The stator of a small outer-rotor motor is a bonded stack of sheets. This is one sheet.
- Forty sheets make a stack 14 mm long; 24,000 sheets a year.
- The stack is bonded on a hub of 57.95 mm. It runs inside 42 magnets, each 5 mm wide, whose bore is 82 mm, with an air gap of 0.5 mm.
- A 3 mm pin parallel to the axis, centred 28.5 mm from it, keys stack to hub against 2.25 N m.
- It holds 36 coils, one to a tooth, each of seven turns of seven 0.4 mm strands, wound in place.
- Every slot wall gets 0.2 mm of insulation.
- The magnets give about 0.8 T at the gap, and the field alternates at 900 Hz.
- The winding may reach 120 °C.

Forty sheets in 14 mm are 0.35 mm each, thin enough to limit eddy currents at 900 Hz, and I take M270-35A. The outside is 81 mm, from the magnets' bore less two gaps, and the bore is 58 mm.

A 5 mm magnet at 0.8 T feeds each tooth. Parallel teeth 2.6 mm wide carry that at about 1.5 T along their whole length. Half of it turns into the ring behind the slots, where 1.7 mm of steel sees about 1.2 T. The slots between are 9 mm deep and take 49 strands of each neighbouring coil.

The slot mouth is 1.8 mm, which leaves 1.4 mm after insulation for the strands to pass. The pin's groove is cut behind the middle of a tooth and leaves 1.0 mm of steel to the nearest slot corner.

At 24,000 a year a progressive die pays. It cuts bore and rim at one station, so that the air gap runs true.

The model, in FreeCAD:

```python
"""Lamination."""

import math
import FreeCAD as App
import Part
from FreeCAD import Vector

BOND = 0.05  # added to the pin's radius for its groove
STATOR_PIN = (3, 12)
SLOTS, STATOR_D, STATOR_BORE = 36, 81, 58
SHEET_T = 0.35
TOOTH_W, TOOTH_ROOT_R, TOOTH_NECK_R, SLOT_MOUTH_R, SLOT_MOUTH = 2.6, 30.7, 39.2, 39.7, 1.8
STATOR_PIN_R, STATOR_PIN_ANGLE = 28.5, 90

Z = Vector(0, 0, 1)


def polar(radius, angle):
    return radius * math.cos(math.radians(angle)), radius * math.sin(math.radians(angle))


def slot_corners():
    """The stator slot on +x, between two parallel-sided teeth."""
    turn = App.Rotation(Z, -180 / SLOTS)
    wall = [turn.multVec(Vector(r, TOOTH_W / 2, 0)) for r in (TOOTH_ROOT_R, TOOTH_NECK_R)]
    side = wall + [Vector(x, -SLOT_MOUTH / 2, 0) for x in (SLOT_MOUTH_R, STATOR_D / 2 + 1)]
    return side + [Vector(p.x, -p.y, 0) for p in reversed(side)]


def slotted_ring(bore):
    # the seams of the two cylinders lie in a slot and in the pin's groove
    disc = Part.makeCylinder(STATOR_D / 2, SHEET_T).rotated(Vector(), Z, 180 / SLOTS)
    hole = Part.makeCylinder(bore / 2, SHEET_T).rotated(Vector(), Z, STATOR_PIN_ANGLE)
    corners = slot_corners()
    slot = Part.Face(Part.makePolygon(corners + corners[:1])).extrude(Vector(0, 0, SHEET_T))
    slots = [slot.rotated(Vector(), Z, (i + 0.5) * 360 / SLOTS) for i in range(SLOTS)]
    return disc.cut(hole).cut(slots)


groove = Part.makeCylinder(STATOR_PIN[0] / 2 + BOND, SHEET_T, Vector(*polar(STATOR_PIN_R, STATOR_PIN_ANGLE), 0))
lamination = slotted_ring(STATOR_BORE).cut(groove)

result = lamination
Part.show(result)
```
